- Closes one end of a box that climbs a round column, and holds its guide bush.
- Datum: column axis, at the plate's outer face.
- Bush: spigot 389.8, flange 470, twelve M8 screws at radius 215, at 15, 53 and 63 degrees either side of the x axis, left and right.
- A rack 101 wide passes through at x = 0 and reaches y = 222.
- Box sides: inner faces at x = ±287.3. Front plate at y = -270.
- Removable back at y = 430: four M12 at x = ±90 and ±255, 19 under the outer face.
- Limit switch at radius 290, 45 degrees: two M5, 58 apart.
- Radial load from the bush: 35 kN.
- Needed: 24 a year.

I make this a single 38.1 mm plate of S355, 574.6 by 700 mm. It is thick enough for M12 threads in its back edge, and it spreads the 35 kN, even toward the rack, where the slot takes 107 mm of the seat, at 35,000 / ((390 - 107) × 38) = 3.3 MPa. At each side 92 mm of steel remains beside the bore.

The outline is flame cut, since welds hide its long edges. Only the 390 mm seat is milled, as it places the bush.

The slot for the rack runs out of the bore and stops at y = 228. It clears the rack by 3 mm on each side and 6 mm behind, and the plate stays closed at the back, so the seat cannot spread. Its corners are rounded to 9 mm. Four 6.6 mm holes near the corners drain the box.

The part in CadQuery (millimetres):

```python
"""Saddle end. Top and bottom plate, with its outer face at z = 0."""

import math
import cadquery as cq

T13 = 12.7
T38 = 38.1
PITCH = {4: 0.7, 5: 0.8, 6: 1, 8: 1.25, 10: 1.5, 12: 1.75, 16: 2, 20: 2.5}
CORE = {4: 3.3, 5: 4.2, 6: 5, 8: 6.8, 10: 8.5, 12: 10.2, 16: 14, 20: 17.5}
VENT = 6.6
SIDES = (-1, 1)


def polar(r, degrees):
    return r * math.cos(math.radians(degrees)), r * math.sin(math.radians(degrees))


def grid(xs, ys):
    return [(x, y) for x in xs for y in ys]


RACK = (101, 50.8)
SADDLE_W = 600
SADDLE_Y = (-270, 430)
SADDLE_IN = SADDLE_W / 2 - T13
BUSH_D = 390
BUSH_SCREW_R = 215
RACK_GAP = RACK[0] / 2 + 3
RACK_CLEAR = 228
HALF_SCREWS = [polar(BUSH_SCREW_R, a) for a in (-63, -53, -15, 15, 53, 63)]
BUSH_SCREWS = [(s * x, y) for s in SIDES for x, y in HALF_SCREWS]
BACK_BOLTS_X = (-255, -90, 90, 255)
SADDLE_DRAINS = grid((-245, 245), (-228, 350))
LIFT_SWITCH = cq.Location((0, 0, 0), (0, 0, 1), 45) * cq.Location((290, 0, 0))  # senses sideways, toward the column
SWITCH = (40, 40, 85)


def drill(body, face, d, depth, points=((0, 0),)):
    return body.cut(cq.Workplane(face).pushPoints(points).circle(d / 2).extrude(-depth))


def tap(body, face, m, depth, points=((0, 0),)):
    """Blind tapped holes; the tap drill goes two pitches further."""
    body = drill(body, face, m, depth, points)
    return drill(body, face, CORE[m], depth + 2 * PITCH[m], points)


def lugs(size, place):
    """The two fixing holes of a bought box or switchgear part."""
    return [(place * cq.Location((0, s * (size[1] / 2 + 9), 0))).toTuple()[0][:2] for s in SIDES]


top = cq.Plane.XY()
back = cq.Plane(origin=(0, SADDLE_Y[1], -T38 / 2), xDir=(-1, 0, 0), normal=(0, 1, 0))

rack_gap = (
    cq.Workplane("XY")
    .center(0, RACK_CLEAR / 2)
    .rect(2 * RACK_GAP, RACK_CLEAR)
    .extrude(-T38)
    .edges("|Z")
    .fillet(9)
)

p = (
    cq.Workplane("XY")
    .center(0, sum(SADDLE_Y) / 2)
    .rect(2 * SADDLE_IN, SADDLE_Y[1] - SADDLE_Y[0])
    .extrude(-T38)
)
p = drill(p, top, BUSH_D, T38)
p = p.cut(rack_gap)
p = drill(p, top, VENT, T38, SADDLE_DRAINS)
p = tap(p, top, 8, 18, BUSH_SCREWS)
p = tap(p, top, 5, 12, lugs(SWITCH, LIFT_SWITCH))
p = tap(p, back, 12, 26, [(x, 0) for x in BACK_BOLTS_X])

result = p
```
